Between a robot joint's motor and its drive board we need a carrier for the brake solenoid that also takes heat from the board. Zero is its underside.

It rests on four M3 standoffs on a 94 mm circle; four more, 6 mm high, stand on it and hold the board at +8 mm. Two 2.5 mm dowels on the same circle centre it. The solenoid has a 19 mm body and an M10 × 1 neck, 35.5 mm from the axis; its seat at +5.5 mm sets the pin's clearance. The pin takes 51 N sideways below you. A 50 mm encoder ring turns in the middle. Its clamping screw and another one beside it lie at about +3 mm and are reached by a key from the side opposite the port, where the motor's three leads also rise. On the port side a harness passes in a 15 mm wide grommet. Nothing may exceed 101 mm across. 1,500 a year.

A flat part with a busy outline suits a laser, so this is 6 mm 5052 plate, cut to shape and then drilled, tapped and spot-faced. Aluminium spreads the board's heat, and 6 mm gives the solenoid 5.5 mm of thread.

The top lies 2 mm under the board, near enough for a thermal pad. The upper standoffs are 6 mm high, however, so the plate is sunk to a 2 mm web at those four places, in 10 mm wide seats.

The middle is open to 53 mm, which keeps 1.5 mm from the turning encoder ring. The ring's screws lie within the plate's thickness, so a 17 mm gap runs from the middle to the edge. It lets the key in and the motor's leads up, and makes the plate a C.

A notch opposite holds the harness grommet. The solenoid's seat is spot-faced 0.5 mm deep, because its level sets the pin's clearance and rolled plate is not exact enough.

CAD program (OpenSCAD, mm):

```openscad
// Large brake plate.

$fn = 192;

CLEARANCE = 3.4;
GUIDE = 2.5;
BRAKE_PLATE = 6;
PLATE_WEB = 2;  // the web is left between two standoffs
PLATE_SEAT_D = 10;
SOLENOID_SUNK = 0.5;  // its seat is spot-faced

d = 116;  // barrel
bell_d = 101;
bell_circle = 94;
notch = 15;  // cable way past the motor
notch_x = 45.5;
notch_r = 3;
lock_d = 50;
pin_r = 35.5;
solenoid_thread = 10;
solenoid_seat_d = 20;

eps = 0.05;


// Places on a bolt circle.
module circle_of(count, circle, start = 0) {
    for (k = [0 : count - 1])
        rotate(start + 360 * k / count)
            translate([circle / 2, 0, 0])
                children();
}

// A hole through the plate, with an optional counterbore from the top.
module hole(d, seat_d = 0, seat_depth = 0) {
    translate([0, 0, -eps])
        cylinder(d = d, h = BRAKE_PLATE + 2 * eps);
    if (seat_d > 0)
        translate([0, 0, BRAKE_PLATE - seat_depth])
            cylinder(d = seat_d, h = seat_depth + eps);
}

// Cable way in the edge of a disc.
module cable_way() {
    translate([notch_x, -notch / 2])
        offset(r = notch_r) offset(delta = -notch_r)
            square([d / 2, notch]);
}

module brake_plate_outline() {
    difference() {
        circle(d = bell_d);
        cable_way();
        circle(r = lock_d / 2 + 1.5);
        // a gap for the key and the motor's leads
        translate([-d, -(notch + 2) / 2])
            square([d, notch + 2]);
    }
}

module brake_plate_holes() {
    circle_of(1, 2 * pin_r, 90)
        hole(solenoid_thread, solenoid_seat_d, SOLENOID_SUNK);
    circle_of(2, bell_circle, 25)
        hole(GUIDE + 0.1);
    circle_of(4, bell_circle, 45)
        hole(CLEARANCE, PLATE_SEAT_D, BRAKE_PLATE - PLATE_WEB);
}

difference() {
    linear_extrude(BRAKE_PLATE)
        brake_plate_outline();
    brake_plate_holes();
}
```
